- Job: close the gap at each front corner of an outdoor robot's body, where the floor stops 2 to 7 mm short of the front panel, against spray and dirt.
- Datum: top of the floor, on the centreline, at the front panel's inner face; x runs aft, y sideways.
- Panel, inner face: along x = 0 to y = 165.4, slanting to (34, 212.5), then, from 12 mm above the floor, aft along y = 212.5. Below that height the slant ends at (30.5, 207.7). Its inside bends have a radius of 4 mm.
- Floor edge: from (3, 154) to (3, 166), then to (34, 206) and (38, 206). Beside the front wall, from y = 150 to 154, a bend relief cuts the floor back to x = 12.
- The floor's upturned front wall ends at y = 150.
- The body's side wall starts at x = 38, with its inner face at y = 215. It meets the floor in a bend of 5 mm inside radius.
- Room: 40 mm above the floor.
- No load; rain and road dirt.
- The opposite corner is a mirror image. 120 pieces a year serve both.

The gap varies in width and follows a bent panel, so a soft block suits it better than a fitted strip. I cut it from 20 mm closed-cell foam, which doesn't soak up water.

The outer edge is drawn 1 mm beyond the panel's inner face, so the panel squeezes it along the front, the slant and, from 12 mm above the floor, the side. Its two outer corners have a 5 mm radius, which follows the panel's 4 mm bends at that offset.

Inward, the block reaches x = 15 at the front, 12 mm past the floor's edge and 3 mm past the relief, which leaves a strip to bond down. It butts against the end of the front wall at y = 150, and its tail runs to x = 48, 10 mm past the start of the side wall.

The block alone doesn't keep spray out. Below the panel's side its edge stands 1.5 mm off the side wall, which leaves a slit about 10 mm high that leads inside past the tail. At y = 150 it only touches the front wall, and doesn't lap the floor beyond the relief. So I seal both joints with neutral-cure silicone before the panel goes on: it fills the slit up to 12 mm above the floor, and a 4 mm bead runs along the block's foot at y = 150, up the wall to the block's top, and over the top along the wall's 4 mm thick end to the block's front edge. Without that last stretch, spray from the relief climbs between the block and the wall's end.

The outline is the same through the whole thickness, so the piece turned over fits the other corner and one cutting shape does for both.

The model, in OpenSCAD:

```openscad
/*
Nose filler.

x = 0 lies 370 mm aft of the brief's datum; y and z are the brief's.
The tub is the body's floor and walls, a skirt is an end panel, and the hood is the cover that fits over them.
*/

$fn = 96;

// the hood's inside; a side's room between hood and tub, and between tub and skirts
HOOD_Y = 220;
HOOD_PLAY = 1;
SKIRT_PLAY = 0.5;
TUB_T = 4;
TUB_Y = HOOD_Y - HOOD_PLAY;
SKIRT_Y = TUB_Y - TUB_T - SKIRT_PLAY;
TUB_SIDE_X = -332;
TUB_END_X = -370;
TUB_END_Y = 150;
SKIN = 2;
NOSE_SKIRT = [[-308, SKIRT_Y], [-337, SKIRT_Y], [-372, 166]];
FILLER_T = 20;

function unit(v) = v / norm(v);

// Points of the arc that rounds a corner.
function blend(before, corner, after, radius) =
    let (
        u = unit(before - corner),
        v = unit(after - corner),
        half = acos(u * v) / 2,
        centre = corner + unit(u + v) * radius / sin(half),
        start = corner + u * radius / tan(half) - centre,
        from = atan2(start[1], start[0]),
        sweep = sign(cross(v, u)) * (180 - 2 * half),
        steps = ceil($fn * abs(sweep) / 360)
    )
    [for (i = [0:steps]) let (a = from + sweep * i / steps) centre + radius * [cos(a), sin(a)]];

// The left normal of the way from a to b.
function left(a, b) = let (w = unit(b - a)) [-w[1], w[0]];

// A line's corner, moved to the parallel on the line's left.
function beside(before, corner, after, by) =
    let (a = left(before, corner), b = left(corner, after))
    corner + (a + b) * by / (1 + a * b);

// A foam block that closes the gap between the tub's floor and a skirt's clipped corner.
module corner_filler() {
    side = beside(NOSE_SKIRT[0], NOSE_SKIRT[1], NOSE_SKIRT[2], SKIN / 2);
    end = beside(NOSE_SKIRT[1], NOSE_SKIRT[2], [TUB_END_X - SKIN, 0], SKIN / 2);
    heel = TUB_SIDE_X + 10;
    linear_extrude(FILLER_T)
        polygon(concat(
            [[heel, side[1]]],
            blend([heel, side[1]], side, end, 5),
            blend(side, end, [end[0], TUB_END_Y], 5),
            [
                [end[0], TUB_END_Y],
                [end[0] + 16, TUB_END_Y],
                [end[0] + 16, end[1]],
                [heel, side[1] - 22]
            ]
        ));
}

// silicone seals it to the side wall and to the front wall's end
corner_filler();
```
